When an operator pushes a crane's load sideways, the boom's root must lean on two upright steel rails without scraping. Your part sits on the boom's pivot shaft and does that, one on each side.

Distances run along the shaft from the boom's middle. The shaft is 35 mm. The boom's cheek ends at 40 mm, and a track roller's inner ring begins at 88. The rails' oiled flanks lie at 85 mm; the gap between the two rails is 52.5 mm wide, centred on the shaft. Leave 1.5 mm of side play to the flanks, for the error of the welded frame.

It presses with about 300 N while sliding at 18 mm/s, in coolant mist. 240 pieces a year.

Sliding on steel at 18 mm/s under a light load suits acetal: it runs on the oiled flank without scoring it, and coolant doesn't trouble it.

A collar of 70 mm does the guiding. It laps each rail by almost 9 mm. Less the 0.5 mm chamfer on its edge, about 500 mm² bear in all, so 300 N press with only 0.6 MPa. Its face stands at 83.5 mm, 1.5 mm from the flanks. The collar is 6 mm thick, and a 45 mm shank behind it rests against the boom's cheek.

In front, a 40 mm nose passes between the rails and ends 0.2 mm before the roller's ring, so the sleeve can't wander and the ring isn't squeezed. The bore is 35.2 mm, an easy slide on the shaft.

At 240 a year a mould doesn't pay, and every surface is round, so it is turned from rod.

The part in OpenSCAD (millimetres):

```openscad
// Guide sleeve. Its collar bears on the upright rails when the load is pushed sideways.
//
// z = 0 is the end that rests against the boom's cheek, 40 mm from the boom's middle; z points outward, to the roller.

$fn = 96;

SIDE_IN = 105;
RAIL_S = 20;
PIN_D = 35;
END_PLAY = 0.2;
WASHER_D = 45;
GUIDE_OUT = SIDE_IN - RAIL_S;
SIDE_PLAY = 1.5;  // the play takes up what welding does to the rails' gauge
GUIDE_ROLLER_OUT = 88;
BOOM_W = 56;
CHEEK_T = 12;
CHEEK_OUT = BOOM_W / 2 + CHEEK_T;

COLLAR_L = GUIDE_OUT - SIDE_PLAY - CHEEK_OUT;
COLLAR_D = 70;
COLLAR_T = 6;
END_D = 40;
SLEEVE_L = GUIDE_ROLLER_OUT - CHEEK_OUT - END_PLAY;
BORE_D = PIN_D + 0.2;
EDGE = 0.5;

// (radius, z); open corners are chamfered.
module half_section() {
    polygon([
        // outside
        [WASHER_D / 2 - EDGE, 0],
        [WASHER_D / 2, EDGE],
        [WASHER_D / 2, COLLAR_L - COLLAR_T],
        [COLLAR_D / 2 - EDGE, COLLAR_L - COLLAR_T],
        [COLLAR_D / 2, COLLAR_L - COLLAR_T + EDGE],
        [COLLAR_D / 2, COLLAR_L - EDGE],
        [COLLAR_D / 2 - EDGE, COLLAR_L],
        [END_D / 2, COLLAR_L],
        [END_D / 2, SLEEVE_L - EDGE],
        [END_D / 2 - EDGE, SLEEVE_L],
        // bore
        [BORE_D / 2 + EDGE, SLEEVE_L],
        [BORE_D / 2, SLEEVE_L - EDGE],
        [BORE_D / 2, EDGE],
        [BORE_D / 2 + EDGE, 0],
    ]);
}

rotate_extrude() half_section();
```
